- This clear guard sits in the door of a vacuum oven, between the user and a hot glass pane.
- It must stop fingers from reaching the pane and hold back the pieces if the pane breaks. The samples must stay visible through it.
- Datum: middle of the door's outer face.
- Door skin: 1.2 mm steel with a window 270 mm square, corner radius 12. The guard lies against its inside.
- Upright stiffeners begin 160 mm to each side of the middle.
- Cooling air enters and leaves by slots in the door's bottom and top edges, which begin 5 mm behind the outer face. They must stay open.
- The pane, at up to about 200 °C, is some 30 mm behind the outer face.
- 600 a year, with no money for a mould.

Polycarbonate is clear and tough enough to take thrown glass without shattering, which acrylic is not. With no mould to be had, it is routed from 3 mm sheet.

Thickness is set by the air slots. The skin takes 1.2 mm and the shield ends at 4.2, so it stays 0.8 mm clear of them and the air rises between shield and pane.

The sheet is 310 x 330 mm with 8 mm corners. It laps the window by 20 mm at the sides, 5 mm short of the stiffeners, and by 30 mm above and below, where the fasteners go.

Four studs at 135 mm across and 152 mm up hold it. Polycarbonate grows far more than steel, so the holes are 6 mm on 4 mm studs. That 1 mm of play covers a rise of about 75 °C before the sheet would bow. Its real temperature is still to be measured.

CAD program (OpenSCAD, mm):

```openscad
// Safety shield. z = 0 is the face that lies on the door's skin, 1.2 mm behind
// the middle of the door's outer face; z points toward the pane, y up.

$fn = 96;

shield_w = 310;
shield_h = 330;
shield_t = 3;
shield_r = 8;
shield_hole = 6;
shield_studs = [for (a = [-1, 1], b = [-1, 1]) [a * 135, b * 152]];

eps = 0.01;

module rounded_rectangle(w, h, r) {
    offset(r) square([w - 2 * r, h - 2 * r], center = true);
}

// Holes along z, right through a plate of thickness t.
module holes(places, d, t) {
    for (p = places)
        translate([p[0], p[1], -eps])
            cylinder(d = d, h = t + 2 * eps);
}

difference() {
    linear_extrude(shield_t)
        rounded_rectangle(shield_w, shield_h, shield_r);
    holes(shield_studs, shield_hole, shield_t);
}
```
